- Rotating top of a drone's outrunner motor: joins magnet ring, shaft and propeller.
- Datum: the propeller's seat, on the motor's axis. Depths count down from it.
- Propeller: 50 mm round pad, four M4 screws on a 36 mm circle at 60, 120, 240 and 300°, reaching 8 mm down.
- Shaft: 19.07 mm across down to depth 18; its 23.9 mm head rests on the seat.
- Magnet ring: bore 110.6, outside 115, top edge at depth 13. From depth 18 down, magnets narrow the bore to 105.
- Standing below: windings, 81 to 101 mm across, up to depth 14; bearing housing, 68 mm across, up to depth 16.
- 285 N of lift, 15 N m at peak, 3,500 rpm.
- The windings need cooling air drawn up past them.
- Works in rain. 360 a year.

Everything here must run true to one axis, so the bell is turned, with the ring's spigot and the shaft's bore cut in one holding. I use 7075 for a thin disc that carries lift and torque.

Torque passes from ring to bell to propeller without loading the shaft's press fit. Lift pushes the bell up against the shaft's head. The hub is 9 mm thick, which gives that press its length and the M4 screws 8 mm of thread.

From the 50 mm pad the top slopes down to the rim. The underside slopes with it and passes 1.8 mm above the windings. A spigot 4 mm long centres the magnet ring, with 0.05 mm on the diameter for adhesive.

Twelve channels, each 14 mm wide, are milled into the underside. They run out through the spigot and leave openings 3 mm high over the ring's edge, so the turning bell flings air out and draws more past the windings.

The part in build123d (millimetres):

```python
"""Motor bell. z counts up from the axis of the arm's tube; the propeller's seat is at z = 82."""

import math
from build123d import *

LEAD_IN = 0.5
MOTOR_D = 115
RING_TOP = 69
RING_BORE = 110.6
BOND_GAP = 0.05
BELL_SPIGOT_Z, BELL_SPIGOT_BORE, BELL_RIM_Z, BELL_UNDER_Z, BELL_CONE_Z, BELL_TOP, BELL_PAD_D = 65, 106, 74, 73, 79, 82, 50
FAN_WAYS, FAN_W, FAN_TOP = 12, 14, 72  # channels under the bell fling the air out over the magnet ring
SHAFT_HUB_D = 19
PROP_PCD = 36
PROP_SCREW_ANGLES = (60, 120, 240, 300)
Z = Vector(0, 0, 1)


def polar(radius, angles):
    return [(radius * math.cos(math.radians(a)), radius * math.sin(math.radians(a))) for a in angles]


def turned(profile):
    """The solid of revolution of (diameter, z) points about z."""
    with BuildPart() as body:
        with BuildSketch(Plane.XZ):
            Polygon(*[(d / 2, z) for d, z in profile], align=None)
        revolve(axis=Axis.Z)
    return body.part


PROP_SCREWS = polar(PROP_PCD / 2, PROP_SCREW_ANGLES)
BELL_TOPSIDE = [(BELL_PAD_D, BELL_TOP), (BELL_PAD_D, BELL_CONE_Z), (MOTOR_D - 1, BELL_RIM_Z), (MOTOR_D, BELL_RIM_Z - LEAD_IN)]
BELL_SPIGOT = [(RING_BORE - 2 * LEAD_IN, BELL_SPIGOT_Z), (RING_BORE - BOND_GAP, BELL_SPIGOT_Z + LEAD_IN), (RING_BORE - BOND_GAP, RING_TOP), (MOTOR_D, RING_TOP), (MOTOR_D, BELL_RIM_Z - LEAD_IN)]
BELL_UNDERSIDE = [(BELL_SPIGOT_BORE, BELL_SPIGOT_Z), (BELL_SPIGOT_BORE, RING_TOP + 0.5), (BELL_PAD_D, BELL_UNDER_Z), (SHAFT_HUB_D, BELL_UNDER_Z)]
BELL_BORE = [(SHAFT_HUB_D + 2 * LEAD_IN, BELL_TOP), (SHAFT_HUB_D, BELL_TOP - LEAD_IN)]

with BuildPart() as bell:
    add(turned(BELL_TOPSIDE + BELL_SPIGOT[-2::-1] + BELL_UNDERSIDE + BELL_BORE[::-1]))
    with Locations(Z * FAN_TOP), PolarLocations(BELL_PAD_D / 2, FAN_WAYS):
        Box(MOTOR_D / 2, FAN_W, FAN_TOP - BELL_SPIGOT_Z, align=(Align.MIN, Align.CENTER, Align.MAX), mode=Mode.SUBTRACT)
    with Locations(*PROP_SCREWS):
        Hole(4 / 2)

result = bell.part
```
